Inductive switches behind a gantry's beam sense where the carriage is, and need a steel face that passes over them. It hangs from the rear edge of the carriage plate, which is 15 mm thick and has M4 threads at mid-thickness, 40 mm to either side of the middle. The switches look up. Their faces lie 41 mm below the plate's mid-plane, are 18 mm wide and are centred 14.6 mm behind its edge. The air gap should be 2.5 mm. A limit switch must stay tripped for the last 63 mm of overrun, and the home switch for 105 mm, until the limit trips. Oil mist; 60 a year.

The switches need ferrous metal of some length at a set height, so this is an angle of DC01 sheet: one wall screwed to the plate's edge, the other passing over the switches.

Length follows from the home switch. It must stay covered for 105 mm; 132 mm gives 27 mm in hand, and more than covers the limit's 63 mm.

The foot's underside hangs 38.6 mm below the plate's mid-plane, which leaves the 2.5 mm gap. It reaches 24 mm out from the plate's edge. The switch spans 5.6 to 23.6 mm, so its whole width is covered.

At 3.42 mm the sheet stays stiff enough that the free foot keeps its gap while the carriage accelerates. Two 4.5 mm holes match the M4 threads. The piece is folded once, its corners are rounded by 2 mm, and it is zinc plated.

CAD program (CadQuery, mm):

```python
"""Target. It hangs from the plate's rear edge; its foot passes over the switches.

Drawn on its back: +X is up, from the plate's mid-plane, and +Z points to the rear, from the plate's edge.
"""

import cadquery as cq

CLEAR = {3: 3.4, 4: 4.5, 5: 5.5, 6: 6.6, 8: 9, 10: 11, 12: 13.5}
CORNER_R = 2  # handled corners of cut plates
COLUMN_L = 1199
BASE_T = 15.88
CAP_T = 12.7
SEAT_T = 15.88
CAP_Z = BASE_T + COLUMN_L
SEAT_Z = CAP_Z + CAP_T
BEAM_H = 101.6
BEAM_Z = SEAT_Z + SEAT_T
BEAM_TOP = BEAM_Z + BEAM_H
PAD_T = 3.5
RAIL_Z = BEAM_TOP + PAD_T
BLOCK_H = 30
PLATE_T = 15
PLATE_Z = RAIL_Z + BLOCK_H
BUFFER_Z = PLATE_Z + PLATE_T / 2
SWITCH_T = 10
SWITCH_Z = 1335
SWITCH_GAP = 2.5
TARGET_L, TARGET_T, TARGET_OUT, TARGET_SCREWS = 132, 3.42, 24, (-40, 40)  # long enough to keep a limit tripped into the buffer, and home up to the limit
TARGET_DROP = BUFFER_Z - SWITCH_Z - SWITCH_T - SWITCH_GAP


def sheet_angle(bottom, top, out, t, width):
    """A sheet folded once, with its four corners rounded."""
    return (
        cq.Workplane("XZ")
        .polyline([(bottom, 0), (top, 0), (top, t), (bottom + t, t), (bottom + t, out), (bottom, out)])
        .close()
        .extrude(width / 2, both=True)
        .edges(cq.selectors.NearestToPointSelector((bottom + t, 0, t)))
        .fillet(t)
        .edges("|Y and <X and <Z")
        .fillet(2 * t)
        .edges("(|X and >Z) or (|Z and >X)")
        .fillet(CORNER_R)
    )


target = (
    sheet_angle(-TARGET_DROP, PLATE_T / 2, TARGET_OUT, TARGET_T, TARGET_L)
    .copyWorkplane(cq.Workplane("XY", origin=(0, 0, TARGET_T)))
    .pushPoints([(0, y) for y in TARGET_SCREWS])
    .hole(CLEAR[4])
)

result = target
```
